A mower throws its clippings out through a hinged sheet-metal chute. Its two cheeks are thin and free at the mouth. This part ties them together there and keeps a foot from sliding in.

- The cheeks are 3 mm aluminium, with inner faces 380 mm apart. Each has one 9 mm hole; the two holes face each other.
- The chute's roof lies 34 mm from the holes' axis. Leave at least 20 mm free below it, so that clippings don't jam.
- A boot may press on the middle with 500 N.
- Grass, stones and water hit it all season, and someone lifts the chute by hand.
- Build rate: 40 chutes a year, one part in each.

A round bar sheds grass and has no edge for a hand or boot, so I take 16 mm drawn bar. In 6061-T6 it is light to lift and doesn't rust against the aluminium cheeks.

The boot bends it most at mid-length: 500 N × 380 mm / 4 = 47.5 N m, over 402 mm³, gives 118 MPa. The alloy yields at about 275. The bar's surface stays 26 mm from the roof, more than the 20 asked.

The lathe faces it to 380 mm, so its ends set the distance between the cheeks as the screws pull up. Each end has an M8 thread 16 mm deep, for a screw through the cheek's 9 mm hole. A 0.5 mm chamfer takes off the sharp rim.

The model, in build123d:

```python
"""Chute bar. It ties the cheeks together at the mouth, and keeps a foot out."""

import math
from build123d import *

CHUTE_Y = (-318, 62)
CHUTE_BAR_D = 16
CHUTE_BAR_THREAD = 16
PITCH = {3: 0.5, 4: 0.7, 5: 0.8, 6: 1, 8: 1.25, 10: 1.5, 12: 1.75}


def outline(points, plane=Plane.XY):
    """A sketch through corners (x, y) or (x, y, corner radius)."""
    with BuildSketch(plane) as sketch:
        Polygon(*[p[:2] for p in points], align=None)
        for x, y, radius in (p for p in points if len(p) > 2):
            fillet(sketch.vertices().sort_by_distance((x, y, 0))[0], radius)
    return sketch.sketch


def tap_depths(d, thread):
    """Tap drill and drilled depth of a blind thread."""
    return round(d - PITCH[d] + 0.001, 1), thread + 3 * PITCH[d]


def tap_blind(points, d, thread, plane):
    """Blind threads that go down from a plane, each with its drilled run-out and point."""
    core, depth = tap_depths(d, thread)
    with BuildPart(mode=Mode.PRIVATE) as hole:
        revolve(half_section([(0, 0), (d / 2, 0), (d / 2, -thread), (core / 2, -thread), (core / 2, -depth), (0, -depth - 0.3 * core)]), Axis.Z)
    add([plane.location * Pos(*p) * hole.part for p in points], mode=Mode.SUBTRACT)


def chamfered(profile):
    """The corners (r, z) of a turned profile, in which (r, z, c) is a corner broken by c."""
    points = []
    for k, corner in enumerate(profile):
        if len(corner) == 2:
            points.append(corner)
            continue
        for other in (profile[k - 1], profile[(k + 1) % len(profile)]):
            share = corner[2] / math.dist(corner[:2], other[:2])
            points.append(tuple(a + (b - a) * share for a, b in zip(corner[:2], other)))
    return points


def half_section(profile):
    return outline(chamfered(profile), Plane.XZ)


CHUTE_W = CHUTE_Y[1] - CHUTE_Y[0]
CHUTE_BAR_SECTION = [(0, -CHUTE_W / 2), (CHUTE_BAR_D / 2, -CHUTE_W / 2, 0.5), (CHUTE_BAR_D / 2, CHUTE_W / 2, 0.5), (0, CHUTE_W / 2)]

with BuildPart() as bar:
    revolve(half_section(CHUTE_BAR_SECTION), Axis.Z)
    for s in (1, -1):
        tap_blind([(0, 0)], 8, CHUTE_BAR_THREAD, Plane((0, 0, s * CHUTE_W / 2), z_dir=(0, 0, s)))

result = bar.part
```
